- A finger-turned cap that sets a light friction on the end of a reel's spool shaft.
- Datum: spool axis and the outer face of the gear cover, z outward.
- It screws on a bush with an M14 × 0.75 thread from z = 4.5 to 7.5. Below the thread is a 14.8 mm land with a 13 × 1 O-ring at z = 2.1, in a groove 13.2 mm across. The ring must seal and hold the setting.
- The shaft's end, with its shim, stands at z = 6.2. A rubber disc, 6.4 × 3 mm, is bonded into the cap and presses on it.
- About one turn should cover the useful range.
- Room: a boss of radius 11.3, with a 2.5 mm fillet at its foot on the cover, stands 23.5 mm away, and a star wheel sweeps above z = 15.
- Wet fingers, salt spray.
- 12,000 a year.

Wet fingers need a grip, and the thread and sealing bore must be concentric. So the cap is turned from 6061-T6, fluted on a mill and anodised.

- It is 19 mm across, which leaves 2.7 mm to the neighbouring boss, but only 0.2 mm to the fillet at its foot when the rim lands on the cover. Sixty-four flutes, 0.12 mm deep, give the grip.
- The 14.9 mm bore leaves 0.85 mm for the 1 mm O-ring, a squeeze of 15%. That seals it and adds enough drag to keep the setting.
- A shallow pocket, 6.8 mm across, centres the rubber.
- One turn moves the cap 0.75 mm, a quarter of the rubber's thickness. Where the rubber is squeezed by 0.15 mm, the rim still stands 0.6 mm off the cover. It therefore lands on the cover before the rubber is squeezed by more than a quarter.

CAD program (FreeCAD, mm):

```python
"""Tension cap. Here z is the reel's: the gear cover's outer face, z = 0 in the brief, lies at z = 18."""

import math

import FreeCAD as App
import Part
from FreeCAD import Vector

shaft_ends = (-62, 23.4)
shim_t = 0.8
cushion_d, cushion_t, cushion_set = 6.4, 3, 0.15  # one turn of the cap squeezes the rubber by a quarter
cap_r, cap_z, cap_top, flutes, flute_d, flute_depth, flute_z = 9.5, 18.6, 28.3, 64, 1.5, 0.12, 22.3
cap_thread = 14


def notch(span, r, root):
    """The four corners of a groove in a profile."""
    return [(r, span[0]), (root, span[0]), (root, span[1]), (r, span[1])]


bush_land_r = 7.4
cap_pocket_d, cap_pocket_z = cushion_d + 0.4, shaft_ends[1] + shim_t + cushion_t - cushion_set
cap_floor_z = cap_pocket_z - 0.35
cap_thread_z, cap_groove = (22.2, cap_floor_z - 1.3), (cap_z + 1.3, cap_z + 2.2)
cap_profile = [
    (bush_land_r + 0.35, cap_z), (cap_r, cap_z), *notch(cap_groove, cap_r, cap_r - 0.4), (cap_r, cap_top - 0.8), (cap_r - 0.8, cap_top), (0, cap_top),
    (0, cap_pocket_z), (cap_pocket_d / 2, cap_pocket_z), (cap_pocket_d / 2, cap_floor_z), (7.1, cap_floor_z), (7.1, cap_thread_z[1]), (cap_thread / 2, cap_thread_z[1]),
    (cap_thread / 2, cap_thread_z[0]), (bush_land_r + 0.05, cap_thread_z[0] - 0.4), (bush_land_r + 0.05, cap_z + 0.4)]

flute_cutters = []
for i in range(flutes):
    angle = 2 * math.pi * i / flutes
    r = cap_r + flute_d / 2 - flute_depth
    center = Vector(r * math.cos(angle), r * math.sin(angle), flute_z)
    flute_cutters.append(Part.makeCylinder(flute_d / 2, cap_top - flute_z, center))

points = [Vector(r, 0, z) for r, z in cap_profile]
cap = (
    Part.Face(Part.makePolygon(points + points[:1]))
    .revolve(Vector(0, 0, 0), Vector(0, 0, 1), 360)
    .cut(flute_cutters)
    .removeSplitter()
)

result = cap
Part.show(result)
```
